Technicians unplug an optical module by this handle, with one hand and with the neighbouring ports full. It joins two upright steel ears, 0.4 mm thick and 8.3 off centre, which reach 6.4 behind the housing's rear face; they are 4 high, centred 2.05 above the cable's axis, and each has two 1.8 mm holes, 1.9 and 4.8 behind that face. A cable boot, 5.6 across, runs back 37.5 on the axis and must stay free. The handle may be 20 wide, rise 7.65 above the axis and reach 75 behind the housing. It transmits 30 N and moves 2 mm; the yearly need is 200,000.

Fingers need a pad beyond the boot, and the pull must stay even on both ears. So two rails run back on either side of the boot to a pad 18.8 wide and 14 long. I mould the tab in a hard TPU, 64 Shore D, directly over the ears. Plastic fills their holes and closes round them in two blocks, which saves any fastener.

The rails are 1.8 x 2.6 mm, of which draft and rounding leave about 4.4 mm². Just before the pad, its hollow takes another 0.4 x 1 mm from each rail and leaves 4.0 mm²: at 15 N each the tension there is 15/4.0 = 3.8 MPa, low enough for TPU. They dip and rise in a wave that lifts the pad clear of the cable. The pad's skin is 1.6 mm thick inside a deeper rim, and seven ribs, 0.3 high, give grip on its underside. The tab starts 0.3 mm behind the housing and ends 52.5 behind it.

CAD program (CadQuery, mm):

```python
"""Pull tab.

x runs back from the module's tip, and the housing's rear face is at x = 71. z runs up, and the cable's axis is at y = 0, z = 4.25.
"""

import math
import cadquery as cq

WIDTH = 18.35
SIDE = WIDTH / 2
LENGTH = 71
STEP_X = 59.6
CORNER_R = 0.4
PLAY = 0.1
GAP = 0.05
STRIP = 0.4
EAR_X, EAR_END, EAR_IN, EAR_Z, EAR_H, EAR_HOLE, EAR_HOLE_XS = 69.4, 77.4, 0.6, 6.3, 4, 1.8, (72.9, 75.8)
ARM_Y = SIDE - GAP - STRIP / 2
TAB_X, TAB_END, TAB_W, TAB_R, TAB_DRAFT = LENGTH + 0.3, 123.5, 18.8, 4, 0.5
BLOCK_END, BLOCK_Z, BLOCK_R, RAIL_W, RAIL_H = 79, 3.2, 0.8, 1.8, 2.6
RAIL_TOP = [(BLOCK_END, 10.6), (87, 10.8), (104, 9.5), (118, 11.6)]  # the rails' wave
GRIP_X, GRIP_T, WINDOW_R, RIM_W, RIM_R = 109.5, 1.6, 1.5, 1.4, 0.5
RIB_X, RIB_PITCH, RIB_COUNT, RIB_L, RIB_W, RIB_H = 111.5, 1.4, 7, 11, 0.7, 0.3

top, block_top = RAIL_TOP[-1][1] + PLAY, RAIL_TOP[0][1] - RAIL_H / 2


def prism(x0, x1, half_width, r, opening=False):
    """A rectangle at top, drawn down to z = 0 with draft; an opening widens downwards. r rounds its corners."""
    if opening:
        plane, flare = cq.Plane.XY(), top * math.tan(math.radians(TAB_DRAFT))
    else:
        plane, flare = cq.Plane((0, 0, top), (1, 0, 0), (0, 0, -1)), 0
    return (
        cq.Workplane(plane)
        .moveTo((x0 + x1) / 2, 0)
        .rect(x1 - x0 + 2 * flare, 2 * (half_width + flare))
        .extrude(top, taper=TAB_DRAFT)
        .edges("not #Z")
        .fillet(r)
    )


def under_wave(drop):
    """What lies under a copy of the rails' wave, so far under their top."""
    wave = [(x, z - drop) for x, z in RAIL_TOP]
    end = TAB_END + WIDTH
    return (
        cq.Workplane("XZ")
        .moveTo(TAB_X, wave[0][1])
        .lineTo(*wave[0])
        .spline(wave[1:], tangents=[(1, 0), (1, 0)], includeCurrent=True)
        .lineTo(end, wave[-1][1])
        .lineTo(end, -WIDTH)
        .lineTo(TAB_X, -WIDTH)
        .close()
        .extrude(WIDTH, both=True)
    )


plan = prism(TAB_X - 2 * TAB_R, TAB_END, TAB_W / 2, TAB_R).cut(
    prism(STEP_X, GRIP_X, TAB_W / 2 - RAIL_W, WINDOW_R, opening=True)
)

# they hold the slider's ears
blocks = (
    cq.Workplane("XZ")
    .polyline([(TAB_X + PLAY, BLOCK_Z), (BLOCK_END - CORNER_R, BLOCK_Z), (BLOCK_END, block_top), (TAB_X, block_top)])
    .close()
    .extrude(WIDTH, both=True)
    .edges("|Y")
    .edges("<Z")
    .edges(">X")
    .fillet(BLOCK_R)
)

tab = (
    plan.intersect(under_wave(0).cut(under_wave(RAIL_H)))
    .faces()
    .filter(lambda f: abs(f.normalAt().z) > 0.9)
    .edges()
    .filter(lambda e: abs(e.Center().y) > TAB_W / 2 - RIM_R or e.Center().x > TAB_END - TAB_R)
    .fillet(RIM_R)
    .union(plan.intersect(blocks))
)

# The finger pad is sunk inside its rim, and ribbed
dish = prism(GRIP_X - 2 * TAB_R, TAB_END - RIM_W, TAB_W / 2 - RIM_W, TAB_R - RIM_W, opening=True)
ribs = (
    cq.Workplane("XY")
    .pushPoints([(RIB_X + k * RIB_PITCH, 0) for k in range(RIB_COUNT)])
    .slot2D(RIB_L, RIB_W, 90)
    .extrude(top)
    .intersect(under_wave(GRIP_T / 2).cut(under_wave(GRIP_T + RIB_H)))
)
tab = tab.cut(dish.intersect(under_wave(GRIP_T))).union(ribs)

# Slots for the slider's ears, with pins through the ears' holes
ear_plane = cq.Workplane("XZ", origin=(0, ARM_Y - EAR_IN, 0))
pins = ear_plane.pushPoints([(x, EAR_Z) for x in EAR_HOLE_XS]).circle(EAR_HOLE / 2).extrude(STRIP, both=True)
ear = (
    cq.Workplane("XZ", origin=(0, ARM_Y - EAR_IN, 0))
    .moveTo((EAR_X + EAR_END) / 2, EAR_Z)
    .rect(EAR_END - EAR_X, EAR_H)
    .extrude(STRIP / 2, both=True)
    .edges("|Y")
    .fillet(STRIP / 2)
    .cut(pins)
)

result = tab.cut(ear).cut(ear.mirror("XZ", (0, 0, 0)))
```
